This ring sits still in the housing of a self-aligning roller bearing and carries two rows of barrel rollers. Datum: the bearing's centre, on the axis at mid-width.

- Housing: bore 120 mm H7, shoulder bore 109 mm, fillet up to 2 mm. Ring width 43 mm.
- Rollers: they reach 54.68 mm from the centre, along lines 12.5° to each side of the mid-plane. Their crowns have a 53 mm profile radius and cover 4.3° to 20.7° from the mid-plane.
- The rollers and all inside them tilt about the centre in service, by up to 0.9° under full load and 2° under light load, and swing right out by hand for cleaning. During assembly the ring passes edgewise over rollers that reach 50.1 mm from its axis.
- Grease arrives from the housing bore at mid-width, at any angle, and must get between the rows.

The heaviest-loaded of the 26 rollers presses with 49 kN when the bearing carries its static rating of 250 kN. Chaff and dust outside. 20,000 a year.

The tilt asks for one spherical raceway about the centre. Its 54.7 mm radius leaves 0.02 mm to the rollers and is 3 percent above their profile, so load starts mid-roller.

With 49 kN on a short contact I choose 100Cr6: forged, turned, drilled while soft, hardened, then ground on faces, outside and sphere.

The sphere ends 20.3 mm from the mid-plane, at 101.6 mm diameter. That lets the 50.1 mm rollers pass and keeps the crowns wholly on to 1.1° of tilt, which covers the 0.9° under full load. At 2° they overhang by 0.9 mm; with a tenth of the static rating the contact ends 6.3 mm from mid-roller, and the sphere still reaches 6.9 mm. A rounded chamfer, only 1.2 mm deep to save raceway, opens to 104 mm and leads the rollers back in. The 109 mm shoulder still finds flat face.

A groove 7 mm wide and 1.5 mm deep takes grease at any angle to three 4 mm holes. It leaves 3.8 mm of wall, which lies between the crowns when the bearing is in line. The outer corners, 2.5 mm, clear the fillet.

The part in FreeCAD (millimetres):

```python
"""Outer ring."""

import FreeCAD as App
import Part
from FreeCAD import Vector
from math import sqrt

OUTSIDE = 120  # ISO 15 and ISO 492 normal, for a housing H7
WIDTH = 43
HALF = WIDTH / 2
SPHERE_R = 54.7  # raceway
OUTER_CORNER, OUTER_CORNER_R = 2.5, 4  # the rounding runs out into the ground faces; clears a 2 mm fillet
MOUTH_D, MOUTH_DEPTH, MOUTH_R = 104, 1.2, 1.5  # rounded chamfer at each side of the sphere; it leads swung-out rollers back in, and is kept shallow for a wide raceway
GROOVE_W, GROOVE_DEPTH = 7, 1.5
OIL_HOLE_D, FIRST_OIL_HOLE = 4, -113
OIL_HOLES = 3
MOUTH_Z = HALF - MOUTH_DEPTH


def sphere_r(z):
    """Radius of the outer raceway at z from the mid-plane."""
    return sqrt(SPHERE_R**2 - z**2)


def rounding(start, end, radius):
    """Arc in the XZ plane that bulges to the left of the way from start to end."""
    chord = end - start
    sag = radius - sqrt(radius**2 - (chord.Length / 2) ** 2)
    left = Vector(-chord.z, 0, chord.x).normalize()
    return Part.Arc(start, (start + end) * 0.5 + left * sag, end)


r = OUTSIDE / 2
p = [
    Vector(sphere_r(MOUTH_Z), 0, -MOUTH_Z),
    Vector(sphere_r(MOUTH_Z), 0, MOUTH_Z),
    Vector(MOUTH_D / 2, 0, HALF),
    Vector(r - OUTER_CORNER, 0, HALF),
    Vector(r, 0, HALF - OUTER_CORNER),
    Vector(r, 0, GROOVE_W / 2),
    Vector(r, 0, -GROOVE_W / 2),
    Vector(r, 0, -(HALF - OUTER_CORNER)),
    Vector(r - OUTER_CORNER, 0, -HALF),
    Vector(MOUTH_D / 2, 0, -HALF),
]
profile = [
    Part.Arc(p[0], Vector(SPHERE_R, 0, 0), p[1]),
    rounding(p[1], p[2], MOUTH_R),
    Part.LineSegment(p[2], p[3]),
    rounding(p[3], p[4], OUTER_CORNER_R),
    Part.LineSegment(p[4], p[5]),
    Part.Arc(p[5], Vector(r - GROOVE_DEPTH, 0, 0), p[6]),  # grease groove
    Part.LineSegment(p[6], p[7]),
    rounding(p[7], p[8], OUTER_CORNER_R),
    Part.LineSegment(p[8], p[9]),
    rounding(p[9], p[0], MOUTH_R),
]
wire = Part.Wire([curve.toShape() for curve in profile])
ring = Part.Face(wire).revolve(Vector(0, 0, 0), Vector(0, 0, 1), 360)

oil_hole = Part.makeCylinder(OIL_HOLE_D / 2, r - SPHERE_R + 1, Vector(SPHERE_R - 1, 0, 0), Vector(1, 0, 0))
oil_holes = [
    oil_hole.rotated(Vector(0, 0, 0), Vector(0, 0, 1), FIRST_OIL_HOLE + i * 360 / OIL_HOLES)
    for i in range(OIL_HOLES)
]

result = ring.cut(oil_holes)
Part.show(result)
```
